A hand lever locks the tilt of a rotary axis by squeezing a fixed upright against a swinging cheek. The stud is what the lever pulls on, and it also stops the swing.

Positions run outward from the cheek's inner face.

- Cheek: 0 to 11.5 mm, with a 9.00 mm hole and a recess 13.5 mm across and 3 mm deep on the inner side. The stud must neither turn nor come out.
- Upright: 11.55 to 25.55 mm, with an arc slot 8.5 mm wide. The slot's ends press on the stud with about 170 N.
- Washer: 8.4 mm bore, to 27.15 mm.
- Lever: tapped M8, 13 mm deep, turned with 4.5 N m, which pulls 2.8 kN.
- Two to a product, 4,000 a year.

Pull, stop and press fit all act on one small round part, so it is turned from C45 bar and blackened.

A head 13 mm across and 3 mm thick fills the recess and takes the 2.8 kN. Next comes a 9.04 mm seat, up to 10 mm from the back. It is 0.04 mm larger than the hole, which keeps the stud from turning. A 1 mm taper leads down to 8 mm, so the seat starts easily and ends inside the cheek.

From 11 to 25 mm the shank is plain. The slot's ends therefore strike a smooth cylinder over all but the last half millimetre.

The last 13 mm carry the M8 thread. The stud is 38 mm long and enters the lever by 10.85 mm, short of the 13 mm tapped depth, so it can't bottom. Stress in the thread is 2,800 / 36.6 = 77 MPa.

CAD program (FreeCAD, mm):

```python
"""Clamp stud. Back of the head on z = 0."""

import FreeCAD as App
import Part
from FreeCAD import Vector

STUD_D = 8
STUD_L = 38
STUD_TIP = 0.8
STUD_HEAD = 13
STUD_HEAD_T = 3
STUD_HOLE, STUD_OVER, STUD_SEAT, STUD_TAPER = 9, 0.04, 10, 1  # pressed in

seat_r = (STUD_HOLE + STUD_OVER) / 2

# Half section in the XZ plane, from the axis out over the tip and down to the head
profile = Part.makePolygon([
    Vector(0, 0, 0),
    Vector(0, 0, STUD_L),
    Vector(STUD_D / 2 - STUD_TIP, 0, STUD_L),
    Vector(STUD_D / 2, 0, STUD_L - STUD_TIP),
    Vector(STUD_D / 2, 0, STUD_SEAT + STUD_TAPER),
    Vector(seat_r, 0, STUD_SEAT),
    Vector(seat_r, 0, STUD_HEAD_T),
    Vector(STUD_HEAD / 2, 0, STUD_HEAD_T),
    Vector(STUD_HEAD / 2, 0, 0),
    Vector(0, 0, 0),
])
stud = Part.Face(profile).revolve(Vector(0, 0, 0), Vector(0, 0, 1), 360)

result = stud
Part.show(result)
```
